- Holds a hub motor's fixed axle and slides up and down with it on two upright posts, as an indoor robot's wheel suspension.
- Datum: axle centre, halfway along its clamped length; x along the axle, y along the robot, z up.
- Axle: 16 mm with two level flats 14 apart, clamped over x ±16, its shoulder at x 16.
- Clamp plate from below: 32 × 50 × 8, with M5 clearance holes at (±9, ±17).
- Posts: 12 mm at y ±45, in ball bushes 21 × 57 whose lower ends sit at z −14.
- Travel 10 each way. At mid travel the chassis is at z 32 and the housing floor at z −31; rubber stops go in between.
- Torque on the axle: 12 N·m peak. Wheel load up to 124 N, 43 mm outboard.
- 600 needed a year.

Two parallel bores and an axle seat must agree closely, so this is milled from 6061 bar in two set-ups and anodised. Folded sheet wouldn't hold the bushes parallel.

The body is a rounded bar, 32 wide to match the axle's clamped length and 122 long. It runs from z −17 to 18, which leaves 4 mm at each end of the travel for rubber. Each bush sits 32 mm deep in an H7 bore of 21, on a shoulder 3 thick with a 14 mm hole for the post.

The axle lies in a slot 16.2 wide and its upper flat bears on the slot's roof. The clamp's seat stops 0.5 mm short of the lower flat, so the plate presses on the axle and not on the carrier.

The flats are √(16² − 14²) = 7.7 mm wide, so 12 N·m puts about 1.5 kN on their edges. Four M5 screws at 1.7 kN each hold that, in threads 14 deep.

CAD program (build123d, mm):

```python
"""Wheel carrier."""

from build123d import *

CUT = Mode.SUBTRACT
PITCH = {3: 0.5, 4: 0.7, 5: 0.8, 6: 1, 8: 1.25, 12: 1.75}


def grid(x, y, about=(0, 0)):
    """Four places at plus and minus x and y."""
    return [(about[0] + i * x, about[1] + j * y) for i in (1, -1) for j in (1, -1)]


AXLE_D, AXLE_FLATS = 16, 14
GUIDE_Y = 45
GUIDE_WAY = 14
CARRIER_W, CARRIER_LOW, CARRIER_HIGH, CARRIER_CHAMFER = 32, -17, 18, 0.5  # heights from the axle
CLAMP_HALF = 25
CLAMP_GAP = 0.5
CLAMP_THREAD = 14
CLAMP_DRILL = 18
CLAMP_RECESS_HALF, CLAMP_SEAT, AXLE_SLOT = CLAMP_HALF + 2, CLAMP_GAP - AXLE_FLATS / 2, AXLE_D + 0.2
CLAMP_SCREWS = grid(9, 17)
BUSH_OD = 21
BUSH_SHOULDER = 3


def block(x, y, z, mode=Mode.ADD):
    """A box; each size is (from, to), or half a width about zero."""
    spans = [s if isinstance(s, tuple) else (-s, s) for s in (x, y, z)]
    with Locations(tuple((a + b) / 2 for a, b in spans)):
        Box(*(abs(b - a) for a, b in spans), mode=mode)


def rounds(d, z0, z1, at=((0, 0),), mode=Mode.ADD):
    """Upright cylinders or holes."""
    with Locations(*[(x, y, (z0 + z1) / 2) for x, y in at]):
        Cylinder(d / 2, abs(z1 - z0), mode=mode)


def holes(d, at):
    """Round holes in a sketch."""
    with Locations(*at):
        Circle(d / 2, mode=CUT)


def blind_tapped(m, thread, drilled, places):
    """Tapped holes that run down from each place: the thread, then the tap drill and its point."""
    core = (m - PITCH[m]) / 2
    profile = outline([(0, 0), (0, -drilled - 0.6 * core), (core, -drilled), (core, -thread), (m / 2, -thread), (m / 2, 0)])
    with BuildPart() as hole:
        revolve(profile, Axis.Z)
    with Locations(*places):
        add(hole.part, mode=CUT)


def outline(points, plane=Plane.XZ):
    with BuildSketch(plane) as sketch:
        Polygon(*points, align=None)
    return sketch.sketch


with BuildPart() as carrier:
    with BuildSketch(Plane.XY.offset(CARRIER_LOW)):
        SlotCenterToCenter(2 * GUIDE_Y, CARRIER_W, rotation=90)
        holes(GUIDE_WAY, [(0, GUIDE_Y), (0, -GUIDE_Y)])
    extrude(amount=CARRIER_HIGH - CARRIER_LOW)
    rounds(BUSH_OD, CARRIER_LOW + BUSH_SHOULDER, CARRIER_HIGH, [(0, GUIDE_Y), (0, -GUIDE_Y)], CUT)  # H7 for the bushes
    chamfer(carrier.edges().filter_by(GeomType.CIRCLE).filter_by(lambda e: e.radius < BUSH_OD / 2 + 0.1).group_by(Axis.Z)[-1], CARRIER_CHAMFER)
    block(CARRIER_W / 2, CLAMP_RECESS_HALF, (CARRIER_LOW, CLAMP_SEAT), CUT)
    block(CARRIER_W / 2, AXLE_SLOT / 2, (CLAMP_SEAT, AXLE_FLATS / 2), CUT)  # the axle's upper flat bears here
    blind_tapped(5, CLAMP_THREAD, CLAMP_DRILL, [Pos(x, y, CLAMP_SEAT) * Rot(180, 0, 0) for x, y in CLAMP_SCREWS])

result = carrier.part
```
